- Keeps a bevel gear at its set distance from a ball bearing on the input shaft of a robot's last wrist joint.
- Datum: the gears' apex, along the shaft.
- Gear: back face at 56 mm, on a hub 48 mm across.
- Bearing 40 × 80 × 18: near face at 76 mm. Only its inner ring may be touched, which is about 52 mm across.
- Shaft: 40.012 mm through both.
- The gear drives 28 Nm at most, on a mean radius of 33 mm with 20° teeth at 45°, and pushes toward the bearing.
- All four turn together, at up to 3,000 rpm, in oil.
- Quantity: 800 a year.

The gear's thrust is 28 / 0.033 × tan 20° × sin 45°, about 220 N. On a ring of some 510 mm² that is below 1 MPa, so accuracy matters here and strength does not. The length of 20 mm places the gear, and the two faces must be parallel, or they would tilt the bearing's inner ring.

C45 tube of 47.625 mm outside fits between the limits as it comes. It stays within the gear's 48 mm hub and well inside the bearing's inner ring, so the outside needs no turning. The tube is only bored and faced.

The bore is 40.2 mm, about 0.19 mm over the shaft. The spacer slides on by hand and is located by its faces alone. The edges have 0.5 mm chamfers.

CAD program (CadQuery, mm):

```python
"""Gear spacer."""

import cadquery as cq

BEARING_S = (56, 109)
NOSE_BEARING_S = 76

result = (
    cq.Workplane("XY", origin=(0, 0, BEARING_S[0]))
    .circle(47.625 / 2)
    .circle(40.2 / 2)
    .extrude(NOSE_BEARING_S - BEARING_S[0])
    .edges("%CIRCLE")
    .chamfer(0.5)
)
```
